This part carries a robot's J4 motor and forms the floor of an oil-filled gear room. Positions are from the motor's axis, across and up, in mm.

- Motor below: 60 mm square, 50 mm pilot 3 mm high, four M4 screws on a 70 mm circle. Its shaft has its own oil seal and carries a 22 mm pinion, which goes in through the plate.
- Gear block above: face from −35 to 35 across and −71 to 60 up. Its gear room opens as a 26 mm circle on the motor axis and a 36 mm circle at (0, 25).
- Four M6 screws at (±25, −39) and (±25, 48) pass on through the block. Two 4 mm dowels stand at (0, −39) and (0, 54).
- The gear shaft at (0, 25), with its 13 mm nut, hangs 8 mm out of the block.
- The motor's face lies 15 mm below the block.
- Also carried: an M6 cable clamp at (−29, −59) and an M5 cover post on the upper edge, 13 across and midway between motor and block.
- No oil may leak. 120 a year.

The 15 mm between motor and block is the plate's thickness, and the block's face gives its 70 × 131 mm outline. It is milled from 6061-T6, because both faces carry seals and the motor's pilot must sit true to the dowels.

Oil could escape along either face, so each gets an O-ring in a groove. One, 59 mm inside, surrounds the gear room's opening, which is 56 mm long. The other, 53 mm inside, lies round the motor's pilot. The M4 motor threads are blind and leave about 2 mm of metal above them.

A 26 mm hole lets the motor shaft and its 22 mm pinion through. The gear shaft's nut gets a 19 mm pocket, 9 mm deep, which clears it by 1 mm. The floor left is 6 mm thick, and 2.5 mm where the motor's pilot lies behind it. The M6 heads are sunk 7 mm, below the motor's face.

The part in FreeCAD (millimetres):

```python
"""J4 motor plate. The floor of J4's oil bath.

The motor's axis stands at x = 187, y = 15, and its face at z = 120. Across is x, and up the plate's face is y."""

import math
import FreeCAD as App
import Part
from FreeCAD import Vector

SERVOS = {"small": dict(holes=70)}
ELBOW_HALF = 75
J4_PINION = (187, 40)
J4_MOTOR_Z = 120
J4_BLOCK_SCREWS = [(J4_PINION[0] + x, y) for x in (-25, 25) for y in (-24, 63)]
SPUR_PINION_TEETH, SPUR_WHEEL_TEETH = 20, 30  # module 1
SPUR_CENTRES = (SPUR_PINION_TEETH + SPUR_WHEEL_TEETH) / 2
MOTOR_PLATE = 15
PITCH = {4: 0.7, 5: 0.8}
CLEAR = {6: 6.6}
COUNTERBORE = {6: 11}


def spot(axis, h, u=0, v=0):
    """The point at h along an axis; u and v are the other two coordinates, in the order x, y, z."""
    return Vector(*{"x": (h, u, v), "y": (u, h, v), "z": (u, v, h)}[axis])


def around(d, angles, centre=(0, 0)):
    return [(centre[0] + d / 2 * math.cos(math.radians(a)), centre[1] + d / 2 * math.sin(math.radians(a))) for a in angles]


def circle_of(d, count, first=0, centre=(0, 0)):
    return around(d, [first + 360 * k / count for k in range(count)], centre)


def hole(d, h0, h1, at, axis="z"):
    return [Part.makeCylinder(d / 2, abs(h1 - h0), spot(axis, h0, u, v), spot(axis, h1 - h0)) for u, v in at]


def tapped(m, face, end, at, axis="z"):
    """Blind threads from face to end, drilled three pitches deeper."""
    drilled = end + math.copysign(3 * PITCH[m], end - face)
    return hole(m, face, end, at, axis) + hole(round(m - PITCH[m] + 0.01, 1), end, drilled, at, axis)


def counterbored(m, face, seat, end, at):
    return hole(COUNTERBORE[m], face, seat, at) + hole(CLEAR[m], seat, end, at)


def face_groove(inside, cord, face, inward, at):
    """Squeezes an O-ring by a quarter under a flat face."""
    outside, floor = inside + 2.8 * cord, face + inward * 0.75 * cord
    return [o.cut(i) for o, i in zip(hole(outside, face, floor, at), hole(inside, face, floor, at))]


def servo_holes(size, centre=(0, 0)):
    return circle_of(SERVOS[size]["holes"], 4, 45, centre)


J4_STAY_X = 222
USER_PANEL_Y = ELBOW_HALF


def motor_seat(face, pinion, motor):
    """Pilot, O-ring groove and blind threads for a motor; on the far side, room for the pinion's nut."""
    cuts = []
    edge = 0.3
    for d, start, end in [(50, face, face + 3.5), (26, face + 3.5, face + MOTOR_PLATE)]:
        cuts.append(Part.makeCone(d / 2 + edge, d / 2, edge, spot("z", start, *motor)))
        cuts += hole(d, start + edge, end, [motor])
    cuts += face_groove(*MOTOR_O_RING, face, 1, [motor])
    cuts += tapped(4, face, face + 10.5, servo_holes("small", motor))
    cuts += hole(19, face + MOTOR_PLATE, face + 6, [pinion])
    return cuts


J4_MOTOR = (J4_PINION[0], J4_PINION[1] - SPUR_CENTRES)
J4_BLOCK_Z = J4_MOTOR_Z + MOTOR_PLATE
J4_SPUR_ROOM, J4_PLATE_DOWELS = (J4_PINION[0], J4_PINION[1] - 10), [(J4_PINION[0], y) for y in (-24, 69)]
MOTOR_O_RING, SPUR_O_RING = (53, 1.5), (59, 2)
ELBOW_CLAMP, J4_COVER_POST = (158, -44), (200, J4_MOTOR_Z + MOTOR_PLATE / 2)


def j4_block():
    block = Part.makeBox(J4_STAY_X - 152, USER_PANEL_Y + 56, MOTOR_PLATE, Vector(152, -56, J4_MOTOR_Z))
    return block.makeFillet(5, [e for e in block.Edges if e.BoundBox.ZLength > MOTOR_PLATE / 2])


cuts = motor_seat(J4_MOTOR_Z, J4_PINION, J4_MOTOR)
cuts += face_groove(*SPUR_O_RING, J4_BLOCK_Z, -1, [J4_SPUR_ROOM])
cuts += counterbored(6, J4_MOTOR_Z, J4_MOTOR_Z + 7, J4_BLOCK_Z, J4_BLOCK_SCREWS)
cuts += hole(4.02, J4_MOTOR_Z, J4_BLOCK_Z, J4_PLATE_DOWELS)
cuts += hole(6, J4_MOTOR_Z, J4_BLOCK_Z, [ELBOW_CLAMP])
cuts += tapped(5, USER_PANEL_Y, USER_PANEL_Y - 9, [J4_COVER_POST], "y")

part = j4_block()
for c in cuts:
    part = part.cut(c)

result = part.removeSplitter()
Part.show(result)
```
